- Outer side wall of an upright laboratory refrigerator. Rigid foam fills the space behind it and bonds to it.
- Datum: x inward from the cabinet's side, y back from the face on which the door seals, z up from the underside.
- Base and roof trays, 1,700 mm apart over their outer faces, offer 20 mm side flanges to its inside and are spot-welded to it there. Their front flanges start at x = 38.
- The door seal's magnet strip lies at x = 22.5 to 31.5 along the whole height and pulls 31 N. It needs a flat face to pull on.
- A plastic frame starts at x = 38 and reaches 8 mm behind this part.
- The rear sheet lies at y = 942.2, starts at x = 2 and is sealed on.
- An M5 screw of the door's hinge plate passes at x = 23.5, z = 8. The hinge can be on either side of the cabinet.
- The whole product may weigh 145 kg, so mass counts.
- 3,000 a year, for left and right.

The panel must give the magnets a steel face, close the foam's cavity and weigh little. I use 0.8 mm DC01, laser-cut and folded. It is powder-coated white only after it is welded to the trays, because spot welds need bare steel. The foam stiffens it. At 0.8 mm it weighs about 10.7 kg, and 1 mm sheet would add 2.7 kg a side.

The front flange is 38 mm wide. It meets the plastic frame and leaves 6.5 mm of steel beyond the magnet strip. The rear return is 20 mm, of which the rear sheet covers 18 mm, enough for a line of sealant.

Inside bend radii are one sheet thickness, 0.8 mm. The top and bottom edges stay plain, because the trays bring the flanges there.

The hinge screw needs one 5.5 mm hole, 8 mm from the bottom. I put one at each end of the front flange. The panel is then alike end for end, and turned over it fits the other side, so one part covers all 3,000. But the upper hole takes no screw on either side, and left bare it would be a 5.5 mm opening into the foam's cavity. I close it from inside with a 14 mm square of aluminium tape, which laps the steel by 4.25 mm or more all round. The tape goes on after powder-coating and before foaming, one piece to a panel.

CAD program (build123d, mm):

```python
"""Side panel. x and y as in the brief; z = 0 is at mid-height, 850 mm above the underside."""

from math import radians, tan
from build123d import *

WIDTH = 787
DEPTH = 1017
DOOR_T, DOOR_GAP = 60, 12
HALF, FRONT = WIDTH / 2, -DOOR_T - DOOR_GAP
BACK = DEPTH + FRONT - 2  # display and lock stand proud
BASE = 153
ROOF = 1853
MID = (BASE + ROOF) / 2
SKIN = 0.8
RIM = 38
LAP = 20
HINGE_X = 338
HINGE_Z = 161
HINGE_PITCH = 32
SIDES = (-1, 1)


def facing(point, way):
    return Plane(point, z_dir=way).location


def strip(points, t, radii=None):
    """Section of bent sheet. The metal lies left of the path; inside radii are one thickness unless given."""
    ways = [(Vector(b) - Vector(a)).normalized() for a, b in zip(points, points[1:])]
    stations = [(Vector(points[0]), ways[0])]
    for corner, a, b, r in zip(points[1:], ways, ways[1:], radii or [t] * len(ways)):
        setback = (r + t * (a.cross(b).Z > 0)) * tan(radians(a.get_angle(b) / 2))
        stations += [(Vector(corner) - a * setback, a), (Vector(corner) + b * setback, b)]
    stations.append((Vector(points[-1]), ways[-1]))
    near, far = [[at + Vector(-way.Y, way.X) * depth for at, way in stations] for depth in (0, t)]
    with BuildSketch() as section:
        with BuildLine():
            for k, way in enumerate(ways):
                for side in (near, far):
                    Line(side[2 * k:2 * k + 2])
                    if k:
                        TangentArc(side[2 * k], side[2 * k - 1], tangent=-way)
            Line(near[0], far[0])
            Line(near[-1], far[-1])
        make_face()
    return section.sketch


with BuildPart() as part:
    extrude(strip([(LAP, BACK - SKIN), (0, BACK - SKIN), (0, 0), (RIM, 0)], SKIN), amount=ROOF - MID, both=True)
    with Locations(*[facing((HALF - HINGE_X - HINGE_PITCH, 0, side * (MID - HINGE_Z)), (0, -1, 0)) for side in SIDES]):  # the upper one is taped inside before foaming
        Hole(2.75, SKIN)

result = part.part
```
